- Closes one valve port in a pressure washer's brass pump head and keeps the valve cartridge in place. It comes out for service.
- Datum: the port's machined face, 35 mm across.
- Port: M22 × 1.5, tapped 10 mm deep, with a 26 mm counterbore 1.15 mm deep for a 22 × 1.5 mm O-ring.
- Cartridge: its acetal cage, 18.4 mm across at the top, ends 11 mm inside the face. The plug must reach it.
- Next port: 32 mm away, centre to centre.
- Pressure: pulses to 69 bar, spikes to 103 bar. Over the counterbore that is 5.5 kN.
- Cold water, some detergent.
- Six per pump, 18,000 a year.

At 18,000 a year this should come off a bar lathe in one run. Brass C360 cuts quickly and matches the pump head, so the two do not corrode each other.

A 28 mm flange lands on the port's face and shuts the O-ring in its counterbore. That squeezes the ring by 0.35 mm, or 23%, whatever the tightening torque. It also leaves 4 mm to the next plug.

Below the flange, a 19.8 mm relief lets the thread finish cleanly. At 5.5 kN this neck sees 18 MPa. About 5.5 mm of full thread carries the same load at roughly 31 MPa in shear, counting half its length as metal.

The 18.5 mm nose ends 11 mm inside the face and bears on the cage. The plastic gives slightly and takes up the tolerance of the stack, so the flange can still seat. A 24 mm hexagon, 9 mm high, takes a socket.

CAD program (CadQuery, mm):

```python
"""Valve plug. Its nose bears on the plastic cage, which takes up the stack's tolerance."""

import math

import cadquery as cq

M22 = (22, 1.5)
VALVE_DEPTH = 30
VALVE_D = 19
CAGE_H = 15.5
SHELF_Z = 3.5
PLUG_HEX, PLUG_FLANGE_D, PLUG_FLANGE_T, PLUG_H = 24, 28, 3, 12

# Hex head, its top corners turned to a cone
turned = (
    cq.Workplane("XZ")
    .polyline([
        (0, PLUG_FLANGE_T),
        (PLUG_FLANGE_D / 2, PLUG_FLANGE_T),
        (PLUG_FLANGE_D / 2, PLUG_H - 1.5),
        ((PLUG_HEX - 1) / 2, PLUG_H),
        (0, PLUG_H),
    ])
    .close()
    .revolve(360, (0, 0, 0), (0, 1, 0))
)
head = (
    cq.Workplane("XY", origin=(0, 0, PLUG_FLANGE_T))
    .polygon(6, PLUG_HEX / math.cos(math.pi / 6))
    .extrude(PLUG_H - PLUG_FLANGE_T)
    .intersect(turned)
)

# The male end for a sealed port: thread and relief, then the flange
body = (
    cq.Workplane("XY", origin=(0, 0, -9))
    .circle(M22[0] / 2)
    .extrude(9 - 2.5)
    .faces("<Z")
    .chamfer(1)
    .faces(">Z")
    .workplane()
    .circle((M22[0] - 2.2) / 2)
    .extrude(2.5)
    .faces(">Z")
    .workplane()
    .circle(PLUG_FLANGE_D / 2)
    .extrude(PLUG_FLANGE_T)
)

# Nose
nose_z = SHELF_Z + CAGE_H - VALVE_DEPTH
nose = (
    cq.Workplane("XY", origin=(0, 0, nose_z))
    .circle((VALVE_D - 0.5) / 2)
    .extrude(-9 - nose_z)
)

result = body.union(nose).union(head)
```
